Needed: a round hub for a toy robot's forearm, 240,000 a year at four per toy. It should look like a wheel hub, hold down the thin plate beneath it and keep its screw head below its face.

Heights count from that plate's outer face, on the hub's own axis. A 5.6 mm boss stands up through the plate to +1.5 and takes a 2 × 5 mm tapping screw with a head 3.8 mm across and 1.65 mm high. The plate is 1.2 mm thick and lies on a solid ear. It has a window 4.2 mm wide, whose near edge lies 10.9 mm from our axis, in the direction of the next hub. It is 4.5 mm long that way, and the next hub's tab stands in its far half. Use it to stop rotation.

The next hub is also 25.4 mm across, and its axis is 26.3 mm away. Nothing may stand higher than +8. Expect knocks when the arm hits the floor.

At 25.4 mm across, the hub leaves 0.9 mm to its neighbour. It stands 6.2 mm high with a coned edge, so a knock glances off.

It is moulded in ABS. A solid disc would sink and cool slowly, so it is cored from below into an outer wall and a ring round the boss, mostly about 1.5 mm thick. Both faces draw along the axis.

The outer face has a 13 mm well that leaves a 1.2 mm floor over the boss. The screw head sits in it, below the face. Of the screw's 5 mm, 3.6 mm bite into the boss. A 5.76 mm socket underneath centres the hub, and the outer wall and the ring press on the plate. For that the socket is 1.7 mm deep, 0.2 mm more than the boss's height. At just 1.5 mm, a boss moulded slightly tall would take the screw's pull and leave the plate loose.

One screw alone would let a child spin it loose. A tab 4 mm wide drops 1.1 mm into the plate's window, just short of the ear, and holds it.

CAD program (build123d, mm):

```python
"""Front hub. Its axis is X, the plate's outer face lies at x = 25.8, and the next hub, the rear one, lies toward +y."""

import math
from build123d import *

def rectangle(u0, u1, v0, v1, radius=0):
    return [(u0, v0, radius), (u1, v0, radius), (u1, v1, radius), (u0, v1, radius)]


DRAFT = 1.2
HUB_CLEAR_D = 2.3
BOSS_D = 5.6
CUFF_X = 21.8
HUB_R = 12.7
HUB_X = 25.8
HUB_WELL_D = 13
HUB_FACES, HUB_BOSSES = (32, 29.8), (27.3, 26.9)  # x of the front and the rear hub's face, and of the boss under it
HUB_EAR_T = 2.8
HUB_FLOOR = 1.2
HUB_GAP = 0.2  # over the boss, so that the screw presses the hub on the plate
HUB_TAB_W = 4


def point(axis, u, v, at):
    return Vector(*{"X": (at, u, v), "Y": (u, at, v), "Z": (u, v, at)}[axis])


def neighbours(corners):
    """Each corner with its radius and the directions of the edges that come and go."""
    spots = [Vector(c[0], c[1]) for c in corners]
    for i, corner in enumerate(corners):
        come, go = spots[i] - spots[i - 1], spots[(i + 1) % len(spots)] - spots[i]
        yield spots[i], corner[2] if len(corner) > 2 else 0, come.normalized(), go.normalized()


def inset(corners, by):
    """The outline moved inward."""
    hand = math.copysign(1, sum(a[0] * b[1] - a[1] * b[0] for a, b in zip(corners, [*corners[1:], corners[0]])))
    moved = []
    for spot, radius, come, go in neighbours(corners):
        spot += Vector(-come.Y - go.Y, come.X + go.X) * (hand * by / (1 + come.dot(go)))
        convex = math.copysign(1, come.cross(go).Z * hand)
        moved.append((spot.X, spot.Y, radius and max(radius - convex * by, 0.3)))
    return moved


def edges_of(axis, corners, at):
    runs = []
    for spot, radius, come, go in neighbours(corners):
        half = math.acos(max(-1, min(1, come.dot(go)))) / 2
        reach = radius * math.tan(half)
        run = [spot - come * reach, spot + (go - come).normalized() * (radius / math.cos(half) - radius), spot + go * reach] if radius else [spot]
        runs.append([point(axis, p.X, p.Y, at) for p in run])
    edges = []
    for run, following in zip(runs, [*runs[1:], runs[0]]):
        if len(run) == 3:
            edges.append(Edge.make_three_point_arc(*run))
        edges.append(Edge.make_line(run[-1], following[0]))
    return edges


def sketch(axis, corners, at):
    """An outline as a face across an axis."""
    return Face(Wire(edges_of(axis, corners, at)))


def faceted(axis, rows):
    """A ruled loft through outlines: rows of (place along the axis, outline)."""
    return Solid.make_loft([sketch(axis, corners, at).outer_wire() for at, corners in rows], ruled=True)


def prism(axis, corners, start, end, draft=DRAFT):
    """An outline extruded from start to end, narrowing by the draft."""
    if not draft:
        return Solid.extrude(sketch(axis, corners, start), point(axis, 0, 0, end - start))
    return faceted(axis, [(start, corners), (end, inset(corners, abs(end - start) * math.tan(math.radians(draft))))])


def hub_tab(way):
    """It keeps a hub from turning on its screw."""
    return prism("X", rectangle(way * (HUB_R - 1.55), way * (HUB_R - 0.25), -HUB_TAB_W / 2, HUB_TAB_W / 2), HUB_X + 0.5, CUFF_X + HUB_EAR_T + 0.1)


x0, x1, seat, r = HUB_X, HUB_FACES[0], HUB_BOSSES[0] + HUB_GAP, HUB_WELL_D / 2
with BuildPart() as hub:
    with BuildSketch():
        with BuildLine():
            Polyline((x0, HUB_R - 1.6), (x0, HUB_R), (x0 + 3, HUB_R - 0.1), (x1, HUB_R - 2.7), (x1, r + 0.4), (x1 - 0.6, r), (seat + HUB_FLOOR, r - 0.2), (seat + HUB_FLOOR, HUB_CLEAR_D / 2), (seat, HUB_CLEAR_D / 2),
                     (seat, BOSS_D / 2 + 0.08), (x0, BOSS_D / 2 + 0.2), (x0, BOSS_D / 2 + 1.4), (seat, BOSS_D / 2 + 1.5), (seat, r + 1.3), (x1 - 1.7, r + 1.5), (x1 - 1.7, HUB_R - 3.3), (x0 + 2.5, HUB_R - 1.7), close=True)
        make_face()
    revolve(axis=Axis.X)
    add(hub_tab(1))

result = hub.part
```
